The wing of a 34 kg uncrewed aircraft is held down at its rear by two M6 bolts. This part leads the right-hand bolt's force into the wing. Datum: wing centre line and leading edge, z up from the chord line.

What it meets:
- Bolt at x = 73, 375 mm aft, with a 12 mm washer and a 3.3 mm high button head that may stand at most 0.5 mm above the skin.
- Skins 0.5 mm thick; at the bolt their outer faces lie at z = +9.0 and -2.9, closing to an edge 410 mm aft. Both have a 14.5 mm hole there.
- A 6 mm plywood rib centred on x = 84, as deep as the space between the skins, ending 385 mm aft.
- The fuselage's seat, a flat plate at z = -18.

Keep behind 332 mm aft and inboard of x = 118. When the tail is worked hard, the bolt may have to hold 260 N. The skins must not be crushed when it is tightened. Yearly need: 100.

Tightening a bolt through two 0.5 mm skins would crush them, so the clamping force needs a path of its own. A 14 mm boss runs from the washer's seat at z = +4 down to the plate at z = -18, and the bolt squeezes only that. With the seat there, washer and head end at 8.9 mm, level with the skin on the bolt's axis. As the skin slopes down aft, the head's rear edge stands about 0.4 mm proud.

The flight load must reach the rib. The block grips the rib's last 50 mm from both sides in a 6.3 mm slot, which leaves 0.15 mm for glue on each face. The bolt stands 11 mm inboard of the rib's middle, so its 260 N also tip the block, with 2.9 N m. That would peel a joint on one side only; two glued faces of about 710 mm² each take it as opposite shear, at some 0.65 MPa. The 260 N itself adds 0.18 MPa, and up to 0.45 MPa more at the rib's end, since the bolt also stands 19 mm aft of the glued faces' middle. At worst the glue thus bears about 1.3 MPa. Ahead of the main body only two cheeks of about 3.9 mm continue along the rib, to save weight.

The body is 34 mm square and tapers with the skins, 0.65 mm inside their outer faces, so it also backs them round the hole. A wedge with a boss and a deep slot is simple to sinter in PA12. On the washer's 79 mm² the 260 N make 3.3 MPa. Tightening can load the boss far more: 7 N m, usual for a steel M6 joint, would press on it with about 5.8 kN, or 74 MPa, and crush the PA12, which yields near 45 MPa. So tighten the bolt to only 0.8 N m beyond the drag of its nylon patch. That gives about 670 N, or 8 MPa, still over twice the flight load.

The part in build123d (millimetres):

```python
"""Right bolt block. It fills the trailing edge at a wing bolt, and grips the plywood rib from both sides; its boss stands on the fuselage's seat.

The origin is on the wing's centre line and chord line, 375 mm aft of the leading edge; x runs to the right, y forward, z up."""

import math
from dataclasses import dataclass
from build123d import *

WING_WALL = 0.5
PLY_THICK = 6
BOND = 0.15          # glue line
DRAFT = 2
SKIRT = 5            # a forming tool runs so far past the parting
WING_Z = 510
WING_UPPER = ((0.002, 0.045), (0.14, 0.125), 0.40, 0.70, 0.21)
WING_LOWER = ((0.001, 0.02), (0.035, 0.035), 0.12, 0.26, 0.035)
EDGE_SHARE = 0.004   # half the trailing edge
CHORD = 410
CENTRE_HALF = 615
WING_BOLT_X, WING_BOLT_Y, BOLT_SEAT, BOLT_BOSS_D = 73, -375, 4, 14
FIXING_RIB_X = 84
FIXING_RIB_END = -385
WING_PLATE_Z = 486
X, Y, Z = Vector(1, 0, 0), Vector(0, 1, 0), Vector(0, 0, 1)
UP = (Align.CENTER, Align.CENTER, Align.MIN)
DOWN = (Align.CENTER, Align.CENTER, Align.MAX)
CUT = Mode.SUBTRACT


def tan(degrees):
    return math.tan(math.radians(degrees))


def frame(origin, z=Z, x=None):
    """A place with its z along z, and its x as near to x as that allows."""
    z = Vector(z).normalized()
    x = Vector(x) if x is not None else X if abs(z.X) < 0.7 else Y
    return Plane(Vector(origin), x_dir=x - z * x.dot(z), z_dir=z).location


def convex(planes, inset=0, size=4000):
    """What lies behind all the planes, each moved back by inset."""
    solid = Solid.make_box(size, size, size, Plane((-size / 2,) * 3))
    for plane in planes:
        solid = solid.split(plane.offset(-inset), keep=Keep.BOTTOM)
    return solid


def flank_point(flank, chord, t, inset=0):
    """A flank's curved nose at t from 0 to 1, as (distance aft, height)."""
    first, second, crest, straight, slope = flank
    handles = [(0, 0), first, second, *((s, EDGE_SHARE + slope * (1 - s)) for s in (crest, straight))]
    while len(handles) > 2:
        handles = [(a[0] + t * (b[0] - a[0]), a[1] + t * (b[1] - a[1])) for a, b in zip(handles, handles[1:])]
    (s0, h0), (s1, h1) = handles
    run = math.hypot(s1 - s0, h1 - h0)
    return chord * (s0 + t * (s1 - s0)) + inset * (h1 - h0) / run, chord * (h0 + t * (h1 - h0)) - inset * (s1 - s0) / run


def flank_height(flank, chord, aft, inset=0):
    s, h = flank_point(flank, chord, 1, inset)
    if aft >= s:
        return h - flank[4] * (aft - s)
    low, high = 0, 1
    for _ in range(32):
        t = (low + high) / 2
        low, high = (t, high) if flank_point(flank, chord, t, inset)[0] < aft else (low, t)
    return flank_point(flank, chord, low, inset)[1]


def flank_curve(flank, chord, inset, put, nose=None):
    """The nose as a spline; put turns (aft, height) into a point. nose: where it starts, if it meets another flank there."""
    at = lambda t: put(*flank_point(flank, chord, t, inset))
    steps = [k / 10 for k in range(11)]
    ways = [(at(t + 0.0001) - at(t - 0.0001)) * 5000 for t in (0, 1)]
    return Edge.make_spline([nose or at(0), *map(at, steps[1:])], ways, parameters=steps, scale=False)


@dataclass(frozen=True)
class Panel:
    """A lifting surface in its own frame: X along the span, Y forward, side 1 toward +Z."""
    root: float
    tip: float
    span: float
    sweep: float
    upper: tuple
    lower: tuple
    wall: float

    def chord(self, x):
        return self.root + (self.tip - self.root) * x / self.span

    def y(self, x, share=0):
        return -self.sweep * x / self.span - share * self.chord(x)

    def flank(self, side):
        return self.upper if side > 0 else self.lower

    def z(self, side, x, y, inset=0):
        return side * flank_height(self.flank(side), self.chord(x), self.y(x) - y, inset)

    def mid(self, x, y):
        return (self.z(1, x, y) + self.z(-1, x, y)) / 2

    def inside(self, x, share):
        """Midway between the skins."""
        return Vector(x, self.y(x, share), self.mid(x, self.y(x, share)))

    def on(self, side, x, y, inset=0):
        """A place on the skin, its z pointing out."""
        at = lambda dx, dy: Vector(x + dx, y + dy, self.z(side, x + dx, y + dy))
        normal = (at(1, 0) - at(-1, 0)).cross(at(0, 1) - at(0, -1)) * side
        return frame(at(0, 0), normal) * Pos(0, 0, -inset)

    def half(self, side, x0, x1, inset=0, skirt=SKIRT):
        """One half as a solid, with drafted skirts past the parting plane."""
        wires = []
        for x in (x0, x1):
            chord, flank = self.chord(x), self.flank(side)
            put = lambda aft, h: Vector(x, self.y(x) - aft, side * h)
            curve = flank_curve(flank, chord, inset, put)
            nose, end = flank_point(flank, chord, 0, inset), chord - inset
            corners = [put(end, flank_height(flank, chord, end, inset)), put(end + skirt * tan(3 * DRAFT), -skirt), put(nose[0] - skirt * tan(DRAFT), -skirt)]
            wires.append(Wire([curve, *Wire.make_polygon([curve @ 1, *corners, curve @ 0], close=False).edges()]))
        return Solid.make_loft(wires, ruled=True)

    def outline(self, chord, inset, put, end=None):
        """A whole section, cut square at end, or where an inner one gets too thin."""
        curves = [flank_curve(self.flank(s), chord, inset, lambda aft, h: put(aft, s * h), put(inset, 0)) for s in (1, -1)]
        thin = max((2 * inset + 2 - 2 * EDGE_SHARE * chord) / (self.upper[4] + self.lower[4]), 4) if inset > 0 else 0
        end = min(end or chord, chord - thin)
        tail = [put(end, s * flank_height(self.flank(s), chord, end, inset)) for s in (1, -1)]
        return Wire([curves[0], *Wire.make_polygon([curves[0] @ 1, *tail, curves[1] @ 1], close=False).edges(), curves[1]])

    def whole(self, x0, x1, inset=0):
        return Solid.make_loft([self.outline(self.chord(x), inset, lambda aft, h: Vector(x, self.y(x) - aft, h)) for x in (x0, x1)], ruled=True)

    def tip_body(self, rows, x, inset=0):
        """A rounded end that grows from the section at x."""
        return Solid.make_loft([self.outline(chord, inset, lambda aft, h: Vector(x + out, self.y(x) - back - aft, h)) for out, back, chord in rows])


CENTRE = Panel(CHORD, CHORD, CENTRE_HALF, 0, WING_UPPER, WING_LOWER, WING_WALL)


def put(copies, toward=None, travel=60):
    """Not used for this part."""
    return [{"put": copies, **({"from": [round(v, 5) for v in Vector(toward).normalized()], "travel": travel} if toward is not None else {})}]


faces = [Plane(Pos(0, -WING_BOLT_Y, 0) * CENTRE.on(side, 0, WING_BOLT_Y)) for side in (1, -1)]
wedge = convex(faces, WING_WALL + BOND)
foot = WING_PLATE_Z + PLY_THICK - WING_Z
with BuildPart() as p:
    with BuildSketch():
        with Locations((WING_BOLT_X + 5, 0)):
            RectangleRounded(34, 34, 4)
        with Locations((FIXING_RIB_X, 0)):
            Rectangle(2 * PLY_THICK + 2, 40, align=(Align.CENTER, Align.MIN))
        with Locations((FIXING_RIB_X, FIXING_RIB_END - WING_BOLT_Y - BOND)):
            Rectangle(PLY_THICK + 2 * BOND, 60, align=(Align.CENTER, Align.MIN), mode=CUT)
    extrude(amount=20, both=True)
    add(wedge, mode=Mode.INTERSECT)
    with Locations((WING_BOLT_X, 0, BOLT_SEAT)):
        Cylinder(BOLT_BOSS_D / 2, BOLT_SEAT - foot, align=DOWN)
        Cylinder(BOLT_BOSS_D / 2 + 0.2, 12, align=UP, mode=CUT)
        Cylinder(3.3, 40, align=DOWN, mode=CUT)

result = p.part
```
